- Keeps two battery packs from sliding along an aircraft's floor. It is set anew whenever the packs are shifted for balance.
- Datum: the packs' end face, where it meets the floor, at the middle of the pair.
- Packs: together 156 mm wide, 125 mm high and 7 kg, with plastic ends. The rear ends carry plugs from 88 mm above the floor upward; all else is plain.
- Floor: 4 mm plywood with two slots 4.5 mm wide, 55 mm to either side of the middle, running the way the packs slide. In mid position the slots' centres lie 12 mm from the packs' face.
- M4 cap screws from above, into captive lock nuts under the floor. A nylon (PA12) bar holds the nuts, with 2 mm of nylon between each nut and the plywood.
- Load: 206 N against the packs' end in a 3 g shock.
- One at each end of the packs: 80 a year.

An angle does the whole job: one leg lies on the floor, the other stands against the packs. Stock 6063-T6 angle of 20 x 20 x 2 mm only needs sawing and two holes drilled in a jig.

At 150 mm it spans nearly the full width of both packs, so neither can turn past it. If the 206 N act right at the upright leg's top, 18 mm above the floor leg, they make 3.7 N m. Over 150 mm of 2 mm wall that is 37 MPa, far below the alloy's yield.

The 4.5 mm holes are 110 mm apart and 12 mm behind the packs' face. There an M4 head, 7 mm across, has 6.5 mm to the upright leg. Along the slots only friction holds the stop, and the nuts bear on nylon: 2 kN a screw would press it with 75 MPa, past its yield of about 45 MPa. So the screws are drawn to 0.5 kN each, which is 19 MPa and takes about 0.4 N m beyond the lock nuts' own drag. Stop and nut bar grip the plywood from both sides; with a friction of 0.2 on each face, two screws hold 400 N, so the stop stays put in its slots. But nylon and plywood creep, and screws that have lost half their force hold only 200 N, less than the 206 N. So they are drawn up again the day after each setting and at every service, with the packs' plugs pulled to make way for the key.

CAD program (FreeCAD, mm):

```python
"""Battery stop."""

import FreeCAD as App
import Part
from FreeCAD import Vector

HOLE = {2.5: 2.9, 3: 3.4, 4: 4.5, 5: 5.5}  # clearance holes, ISO 273
STOP = (20, 2, 150)
STOP_SCREW_X = (-55, 55)
STOP_SCREW_Y = 12


def bore(shape, places, d, depth):
    """A flat-bottomed hole from each place against its Z."""
    for place in places:
        shape = shape.cut(Part.makeCylinder(d / 2, depth, place - Vector(0, 0, depth)))
    return shape


leg, wall, length = STOP
stop = Part.makeBox(length, leg, wall, Vector(-length / 2, 0, 0))
stop = stop.fuse(Part.makeBox(length, wall, leg, Vector(-length / 2, 0, 0))).removeSplitter()
stop = bore(stop, [Vector(x, STOP_SCREW_Y, wall) for x in STOP_SCREW_X], HOLE[4], wall)

result = stop
Part.show(result)
```
